This box sits on top of a motor and is where its wires meet the plug in the lid. Take the lid's centre as datum, with forward towards the motor's shaft end.

Below, it stands on four steel bushes, 8 across, on a 68 by 34 pattern centred 25 forward, each with an M5 screw. These four points must also bond it to earth. The bushes pass through a seat, 86 square, and a foam gasket on it seals under the floor. The leads rise through a slot 43 by 13, centred 27.5 forward and 15.5 to the right, looking forward; it also lies over the frame's earth screw.

Inside go a terminal plate of 54 by 34 on two M4 screws 18 apart, a rectifier of 36 by 17, 16 high, on two M4 screws 20 apart, and an earth screw. Two M16 glands leave at the back. Customers may want an M25 and an M20 entry on either side.

The lid has four M5 screws, 137 by 96 apart, and a flat gasket. IP54, 2,000 a year.

Posts, ears, thick and thin walls and closed entries in one piece call for die casting, and 2,000 a year carry the die. The alloy is A380, which also gives the earth path that plastic would not.

The body is 140 by 96 and 34 high with 3 mm walls. A rim of 150 by 108 gives the gasket 8 to 9 of width, and ears that reach 9 below it hold the lid's threads.

Five posts, 9 above the floor, carry the fittings. At that height the terminal plate clears the heads of the M5 screws beneath it by more than 3. Those screws sit on spots faced bare, 11 across, for toothed washers.

The back wall is thickened to about 6 where the glands are threaded. On each side a pad holds the two entries as recesses, so an unused one stays tight. Slides in the die form them.

A wanted entry is drilled through and tapped, M25 or M20. Its recess, 23 or 18 across and 8 deep, is a little under the thread's drill and square to the pad's face, so that the gland seats flat. It leaves 3 of wall, and the thread gets 11 of metal. A disc to knock out would not do: in a pad that reaches 52 from the middle, a recess 5 deep leaves a ring 2.2 thick, too much to break without cracking the wall, and it would open at most 24.8 and 18.8 for threads of 25 and 20.

The pads reach 56 from the middle and up to the rim's top. At 52 they would lie 2 behind the rim, and an M25 gland, about 30 across flats, would meet it 14 above its centre. The rectifier stands 23 behind the M25 entry on its side; with its posts 20 further out it would stand only 3 behind and block the cable.

The part in FreeCAD (millimetres):

```python
"""Terminal box. The origin is below the lid's centre, on the underside of the floor; x points forward and z up.

BOX_X, SEAT_X, LEAD_X and FRAME_EARTH_X are stations along the motor, from its flange face; BOX_X is the lid's centre.
"""

import math
import FreeCAD as App
import Part
from FreeCAD import Vector

PITCH = {3: 0.5, 4: 0.7, 5: 0.8, 6: 1, 8: 1.25, 10: 1.5, 14: 1, 16: 1.5, 20: 1.5}
TAP_DRILL = {3: 2.5, 4: 3.3, 5: 4.2, 6: 5, 8: 6.8, 10: 8.5, 14: 13, 16: 14.5, 20: 18.5}
CLEAR = {3: 3.4, 4: 4.5, 5: 5.5, 6: 6.6, 8: 9}
DRAFT = 1.5
LEAD_X, LEAD_Y, LEAD_L, LEAD_W = -85, -15.5, 28, 13  # way of the winding's leads
FRAME_EARTH_X = -106.5
BOX_X, BOX_SIZE, BOX_H, BOX_CORNER, BOX_WALL = -120, (140, 96), 34, 10, 3
BOX_RIM, BOX_RIM_T, EAR_W, EAR_H, LID_SCREWS = (150, 108), 3, 11, 12, (137, 96)
PAD_X, PAD_Y, ENTRY_Z, ENTRY_DEPTH = (-12, 51), 56, 17, 8
ENTRIES = ((35.5, 23), (2, 18))  # closed entries for M25 and M20: place and the recess's diameter, under the thread's drill
GLAND_Y, GLAND_Z, GLAND_WALL = (-6, 18), 15, 6
SEAT_X = -95
SEAT_SCREWS = (68, 34)
SPOT_FACE = (11, 0.3)
POST_D, POST_H, POST_THREAD = 9, 12, 7.5
PLATE_X = -18
RECTIFIER_AT = (34, 13)  # leaves room behind the M25 entry
EARTH_AT = (-42, -32)
POSTS = [(PLATE_X - 9, 0), (PLATE_X + 9, 0), (RECTIFIER_AT[0] - 10, RECTIFIER_AT[1]), (RECTIFIER_AT[0] + 10, RECTIFIER_AT[1]), EARTH_AT]
LID_R = 7


def corners(size, x=0, y=0):
    return [(x + i * size[0] / 2, y + j * size[1] / 2) for i, j in ((1, 1), (-1, 1), (-1, -1), (1, -1))]


def lean(height, angle=DRAFT):
    return height * math.tan(math.radians(angle))


def outline(points, radius, z, inset=0):
    """A closed convex outline with rounded corners, drawn in by the inset."""
    radius = max(radius - inset, 0)
    points = [Vector(x, y, z) for x, y in points]
    rounds = []
    for i, p in enumerate(points):
        back = (points[i - 1] - p).normalize()
        ahead = (points[(i + 1) % len(points)] - p).normalize()
        inward = (back + ahead).normalize()
        half = back.getAngle(ahead) / 2
        corner = p + inward * (inset / math.sin(half))
        tangent = radius / math.tan(half)
        rounds.append((corner + back * tangent, corner + inward * (radius / math.sin(half) - radius), corner + ahead * tangent))
    edges = []
    for (start, middle, end), following in zip(rounds, rounds[1:] + rounds[:1]):
        if radius > 0:
            edges.append(Part.Arc(start, middle, end).toShape())
        edges.append(Part.LineSegment(end, following[0]).toShape())
    return Part.Wire(edges)


def slot(x1, x2, y, radius, z=0):
    """A slot along x, between the centres of its ends."""
    return Part.Wire([
        Part.Arc(Vector(x2, y - radius, z), Vector(x2 + radius, y, z), Vector(x2, y + radius, z)).toShape(),
        Part.LineSegment(Vector(x2, y + radius, z), Vector(x1, y + radius, z)).toShape(),
        Part.Arc(Vector(x1, y + radius, z), Vector(x1 - radius, y, z), Vector(x1, y - radius, z)).toShape(),
        Part.LineSegment(Vector(x1, y - radius, z), Vector(x2, y - radius, z)).toShape(),
    ])


def octagon(size, corner):
    """The points of a rectangle with cut corners."""
    x, y = size[0] / 2, size[1] / 2
    quarter = [(x, y - corner), (x - corner, y)]
    half = quarter + [(-a, b) for a, b in reversed(quarter)]
    return half + [(-a, -b) for a, b in half]


def drafted(points, radius, z, height, angle=DRAFT):
    """A rounded outline drawn up or down from z by height, narrowing by the angle."""
    inset = lean(abs(height), angle)
    return Part.makeLoft([outline(points, radius, z), outline(points, radius, z + height, inset)], True, True)


def tapped(d, depth):
    """A blind tapped hole down from z = 0, with the rest of its drilled hole."""
    r, end = TAP_DRILL[d] / 2, depth + 2 * PITCH[d]
    tip = lean(r, 20)
    thread = Part.makeCylinder(d / 2, depth, Vector(0, 0, -depth))
    drill = Part.makeCylinder(r, end - depth, Vector(0, 0, -end))
    return thread.multiFuse([drill, Part.makeCone(0, r, tip, Vector(0, 0, -end - tip))]).removeSplitter()


def seat_way():
    """The way of the leads, which runs on over the frame's earth screw; about the middle of the seat."""
    front, rear = LEAD_X + LEAD_L / 2, FRAME_EARTH_X - LEAD_W / 2 - 1
    r = LEAD_W / 2
    return Part.Face(slot(rear + r - SEAT_X, front - r - SEAT_X, LEAD_Y, r))


def box_room():
    mouth = octagon([s - 2 * BOX_WALL for s in BOX_SIZE], BOX_CORNER - 1.5)
    room = drafted(mouth, 3, BOX_H, BOX_WALL - BOX_H, 2)
    return room.makeFillet(1.5, [e for e in room.Edges if e.CenterOfMass.z < BOX_WALL + 0.1])


def box_entry(d):
    """The recess of a closed entry, down from z = 0; it is drilled through and tapped where a gland is wanted."""
    return Part.makeCone(d / 2 - 0.5, d / 2, ENTRY_DEPTH + 1, Vector(0, 0, -ENTRY_DEPTH))


def entry_places(way):
    """Where the entries' glands bear on a pad; z points out, square to its face."""
    turn = App.Rotation(Vector(1, 0, 0), -way * (90 + DRAFT))
    return [(d, App.Placement(Vector(x, way * (PAD_Y - lean(BOX_H - ENTRY_Z)), ENTRY_Z), turn)) for x, d in ENTRIES]


def box_glands():
    """Where the glands bear on the back wall; z points out."""
    turn = App.Rotation(Vector(0, 1, 0), -90 - DRAFT)
    return [App.Placement(Vector(-BOX_SIZE[0] / 2 + lean(BOX_H - GLAND_Z), y, GLAND_Z), turn) for y in GLAND_Y]


def terminal_box_casting():
    rim = BOX_H - BOX_RIM_T
    pads = drafted(corners((PAD_X[1] - PAD_X[0] + 1, 2 * PAD_Y), sum(PAD_X) / 2), 0, BOX_H, 1.5 - BOX_H)  # the pads of the entries, proud of the rim
    pads = pads.makeFillet(15, [e for e in pads.Edges if e.CenterOfMass.z < 1.6 and e.CenterOfMass.x > PAD_X[1] - 2])
    body = drafted(octagon(BOX_SIZE, BOX_CORNER), 4, BOX_H, -BOX_H)
    flange = drafted(corners(BOX_RIM), LID_R - 1, BOX_H, -BOX_RIM_T, 3)
    drop = EAR_H - BOX_RIM_T
    ear = Part.makeLoft([slot(-5, 0, 0, EAR_W / 2, rim), slot(-5, 0, 0, EAR_W / 2 - lean(drop, 2), rim - drop)], True, True)
    ears = [ear.rotated(Vector(0, 0, 0), Vector(0, 0, 1), 45 + 90 * k).translated(Vector(x, y, 0)) for k, (x, y) in enumerate(corners(LID_SCREWS))]
    box = body.multiFuse([pads, flange] + ears).removeSplitter()
    box = box.cut(box_room())

    pad = corners((GLAND_WALL - 1, GLAND_Y[1] - GLAND_Y[0] + 26), -BOX_SIZE[0] / 2 + GLAND_WALL / 2 + 1.5, sum(GLAND_Y) / 2)
    metal = [drafted(pad, 2, BOX_WALL, GLAND_Z + 9, 2)]  # metal for the glands' threads
    for x, y in POSTS:
        metal.append(Part.makeCone(POST_D / 2 + 0.5, POST_D / 2, POST_H - BOX_WALL, Vector(x, y, BOX_WALL)))
    box = box.multiFuse(metal).removeSplitter()

    for d, place in entry_places(1) + entry_places(-1):
        box = box.cut(box_entry(d).transformed(place.toMatrix()))
    box = box.cut(seat_way().extrude(Vector(0, 0, BOX_WALL)).translated(Vector(SEAT_X - BOX_X, 0, 0)))
    for x, y in corners(SEAT_SCREWS, SEAT_X - BOX_X):
        box = box.cut(Part.makeCylinder(CLEAR[5] / 2, BOX_WALL, Vector(x, y, 0)))
    return box


box = terminal_box_casting()
for x, y in corners(LID_SCREWS):
    box = box.cut(Part.makeCylinder(5 / 2, BOX_H + 2, Vector(x, y, -1)))
for x, y in POSTS:
    box = box.cut(tapped(4, POST_THREAD).translated(Vector(x, y, POST_H)))
for x, y in corners(SEAT_SCREWS, SEAT_X - BOX_X):  # bare seats for the toothed washers
    box = box.cut(Part.makeCylinder(SPOT_FACE[0] / 2, SPOT_FACE[1], Vector(x, y, BOX_WALL - SPOT_FACE[1])))
for place in box_glands():
    drill = Part.makeCylinder(16 / 2, 2 * GLAND_WALL + 4, Vector(0, 0, -GLAND_WALL - 2))
    box = box.cut(drill.transformed(place.toMatrix()))

result = box.removeSplitter()
Part.show(result)
```
